- Weather cover over an oil tank on a machine's front frame, removed to clean the tank.
- Datum: the tank's rear wall, its top and the middle. The tank is 400 mm long and 560 mm wide; its cleaning cover stands 17 mm proud.
- Sits between two frame plates 680 mm apart, which begin 70 mm ahead of the datum. M5 screws come through them at 220 and 400 mm, 140 mm below the tank's top.
- A 42 mm filler neck rises at 365 mm, 220 mm left of the middle. Oil is topped up with the hood on.
- A lifting arm sweeps back to 450 mm. Behind, the steered rear body swings to within 118 mm of the tank.
- A separate sheet closes the rear.
- Concrete splashes, hosing.
- 150 a year.

With no mould to pay for, the hood is one blank of 1.2 mm DC01, laser-cut and folded. It reaches from 80 mm behind the tank's rear wall to 440 mm ahead of it, 10 mm short of the arm.

The top rises 83 mm towards the front, about 9°, so water and slurry run off to the rear. It starts 10 mm above the tank's top and is well clear of the cleaning cover further forward. Bevels 45 mm wide and 35 mm deep lead down to the sides, and a 45 mm lip stiffens the front edge. The rear corners are cut off at an angle.

The sides lie against the frame plates and carry pressed-in M5 nuts, so four screws from outside free it. A 50 mm hole leaves 4 mm round the filler neck: the cap comes off first, then the hood lifts straight up.

The part in build123d (millimetres):

```python
"""Hood. X points forward, Y to the left and Z up; the brief's datum (tank's rear wall, middle, top) lies at X 260, Y 0, Z 725."""

import math
from build123d import *

SIDES = (-1, 1)  # right, left
TIN = 1.2  # body panels
CHEEK_Y = 340
FILLER = (625, 220)
TANK_BOSS = (56, 50, 12, 42)  # outside, pilot, height, M42 x 2
HOOD_X, HOOD_Z, HOOD_LOW, HOOD_BEVEL, HOOD_CORNER = (180, 700), (735, 818), 565, (45, 35), (345, 230)
HOOD_SCREWS, HOOD_LIP, HOOD_HOLE = ((480, 585), (660, 585)), 45, (14, (90, 793))
CLINCH_HOLE = 6.4
X, Y, Z = Vector(1, 0, 0), Vector(0, 1, 0), Vector(0, 0, 1)
CUT = Mode.SUBTRACT


def at(origin, z=Z, x=None):
    """The place whose Z points along z."""
    z = Vector(z).normalized()
    return Plane(origin, x_dir=x or (Y if abs(z.X) > 0.9 else X - z * z.X), z_dir=z).location


def holes(d, points, place=Location(), depth=60):
    """Through holes along the Z of place."""
    add([Solid.make_cylinder(d / 2, 2 * depth).moved(place * Pos(*p, -depth)) for p in points], mode=CUT)


def fold(t, *faces, r=None):
    """Folded sheet from the corners of its outer faces; the first runs anticlockwise seen from outside.
    Each face bends from the first one that shares an edge with it. Other shared edges stay open seams, with a relief where bends meet."""
    r = r or t
    faces = [[Vector(*p) for p in face] for face in faces]
    rims = lambda face: list(zip(face, face[1:] + face[:1]))
    shared = lambda f, g: [(i, j) for i, (a, b) in enumerate(rims(f)) for j, (c, d) in enumerate(rims(g)) if (a - d).length + (b - c).length < 0.01]
    parents = {}
    for k in range(1, len(faces)):
        parents[k] = next(j for j in range(k) if shared(faces[j], faces[k]) or shared(faces[j], faces[k][::-1]))
        if not shared(faces[parents[k]], faces[k]):
            faces[k].reverse()
    normals = [sum((a.cross(b) for a, b in rims(face)), Vector()).normalized() for face in faces]
    back, bends = [[0] * len(face) for face in faces], []
    for k in range(len(faces)):
        for j in range(k):
            for a, b in shared(faces[j], faces[k]):
                along = (rims(faces[j])[a][1] - faces[j][a]).normalized()
                angle = math.atan2(normals[j].cross(normals[k]).dot(along), normals[j].dot(normals[k]))
                if parents[k] == j:
                    back[j][a] = back[k][b] = (r + t * (angle > 0)) * math.tan(abs(angle) / 2)
                    bends.append((j, a, k, b, along, angle))
                else:
                    back[j][a] = back[k][b] = max(t * math.tan(abs(angle) / 2) + 0.2, 0.4 * t)
    trimmed = []
    for face, n, setback in zip(faces, normals, back):
        inward = [n.cross((b - a).normalized()) for a, b in rims(face)]
        trimmed.append([])
        for i, p in enumerate(face):
            u, v, c = inward[i - 1], inward[i], inward[i - 1].dot(inward[i])
            trimmed[-1].append(p + (u * (setback[i - 1] - c * setback[i]) + v * (setback[i] - c * setback[i - 1])) / (1 - c * c))
    hinges = [p for j, a, *_ in bends for p in rims(faces[j])[a]]
    relief = lambda p: t * (sum((p - q).length < 0.01 for q in hinges) > 1)
    spans, solids = {}, []
    for j, a, k, b, along, angle in bends:
        (p, q), (u, v), (first, last) = rims(trimmed[j])[a], rims(trimmed[k])[b], rims(faces[j])[a]
        ends = max(p.dot(along), v.dot(along)) + relief(first), min(q.dot(along), u.dot(along)) - relief(last)
        spans[j, a], spans[k, b] = ([o + along * (e - o.dot(along)) for e in order] for o, order in ((p, ends), (u, ends[::-1])))
        start, end = spans[j, a]
        edge = Face(Wire.make_polygon([start, end, end - normals[j] * t, start - normals[j] * t]))
        centre = start - normals[j] * (r + t if angle > 0 else -r)
        solids.append(Solid.revolve(edge, math.degrees(abs(angle)), Axis(centre, along * math.copysign(1, angle))))
    for k, face in enumerate(trimmed):
        corners = []
        for i, p in enumerate(face):
            sides = ((k, (i - 1) % len(face)), 1, face[i - 1]), ((k, i), 0, face[(i + 1) % len(face)])
            cut = 1.5 * relief(faces[k][i])
            corners += [spans[rim][end] if rim in spans else p + (q - p).normalized() * cut for rim, end, q in sides if cut or rim in spans] or [p]
        solids.append(Solid.extrude(Face(Wire.make_polygon(corners)), normals[k] * -t))
    add(solids[0].fuse(*solids[1:]).clean())


SIDE_VIEW, FRONT_VIEW = Plane.XZ.location, Plane.YZ.location


def crosswise(x, y=0, z=0):
    return Pos(x, y, z) * FRONT_VIEW


def hood_z(x):
    return HOOD_Z[0] + (HOOD_Z[1] - HOOD_Z[0]) * (x - HOOD_X[0]) / (HOOD_X[1] - HOOD_X[0])


HOOD_TOP = Vector(HOOD_Z[0] - HOOD_Z[1], 0, HOOD_X[1] - HOOD_X[0]).normalized()


def on_hood(x, y, drop=0):
    return x, y, hood_z(x) - drop


def hood_corner(y, drop=0):
    """A point of the hood's top over its cut rear corner."""
    return on_hood(HOOD_X[0] + (HOOD_CORNER[0] - HOOD_X[0]) * (abs(y) - HOOD_CORNER[1]) / (CHEEK_Y - HOOD_CORNER[1]), y, drop)


front, half, top, drop = HOOD_X[1], HOOD_CORNER[1], CHEEK_Y - HOOD_BEVEL[0], HOOD_BEVEL[1]
eave = lambda s: [on_hood(front, s * CHEEK_Y, drop), hood_corner(s * CHEEK_Y, drop)]
with BuildPart() as hood:
    fold(TIN, [hood_corner(-half), hood_corner(-top), on_hood(front, -top), on_hood(front, top), hood_corner(top), hood_corner(half)],
         *[[hood_corner(s * top), on_hood(front, s * top), *eave(s)] for s in SIDES],
         *[[*eave(s), *[(*p[:2], HOOD_LOW) for p in eave(s)[::-1]]] for s in SIDES],
         [on_hood(front, -top), on_hood(front, top), on_hood(front, top, HOOD_LIP), on_hood(front, -top, HOOD_LIP)])
    holes(HOOD_HOLE[0], [HOOD_HOLE[1]], crosswise(front), 5)
    holes(CLINCH_HOLE, HOOD_SCREWS, SIDE_VIEW, CHEEK_Y)
    holes(TANK_BOSS[3] + 8, [(0, 0)], at(on_hood(*FILLER), HOOD_TOP), 8)

result = hood.part
```
